The front wheel of a robot vehicle turns on two ball bearings, clamped by an axle bolt against an aluminium steering knuckle. Something must keep the turning hub away from the knuckle.
- It goes on the bolt's 12 mm shank, between the inner bearing and the flat knuckle face.
- The bearing's inner ring is 12 mm in bore and 17.1 mm outside. The seal and outer ring beyond it must not be touched.
- The hub ends level with the bearing and must clear the knuckle by at least 2 mm.
- Each extra millimetre moves the wheel outward and bends the bolt more.
- The knuckle's bore is chamfered to 12.8 mm at its mouth.
- Clamping force: 8.3 kN.
- Water gets to it. 400 a year.

A plain ring does this. It is 3 mm long: the hub clears the knuckle by 1 mm more than asked, and the bolt's lever stays short.

The outside is 16 mm, so it bears only on the 17.1 mm inner ring and stays off the seal. The bore is 12.2 mm and slips over the shank. Both ends have 0.3 mm chamfers, which keep burrs off the bearing's face.

At the knuckle the ring bears from 12.8 to 15.4 mm, about 58 mm². The clamp then presses with 8300 / 58 = 143 MPa, which the ring and a high-strength aluminium knuckle can take.

Stainless 303 turns freely from bar and needs no coating, whose thickness would otherwise add to the clamped stack. It is passivated after turning.

The model, in CadQuery:

```python
"""Hub collar."""

import cadquery as cq

LEAD_IN = 0.3
BEARING_BORE = 12
SPACER_D = 16
COLLAR_L = 3
SPACER_BORE = BEARING_BORE + 0.2


def ring(d, bore, length):
    """A turned sleeve about its middle, with both ends chamfered inside and out."""
    return (
        cq.Workplane("XY", origin=(0, 0, -length / 2))
        .circle(d / 2)
        .circle(bore / 2)
        .extrude(length)
        .faces("<Z or >Z")
        .edges("%CIRCLE")
        .chamfer(LEAD_IN)
    )


def make_hub_collar():
    return ring(SPACER_D, SPACER_BORE, COLLAR_L)


result = make_hub_collar()
```
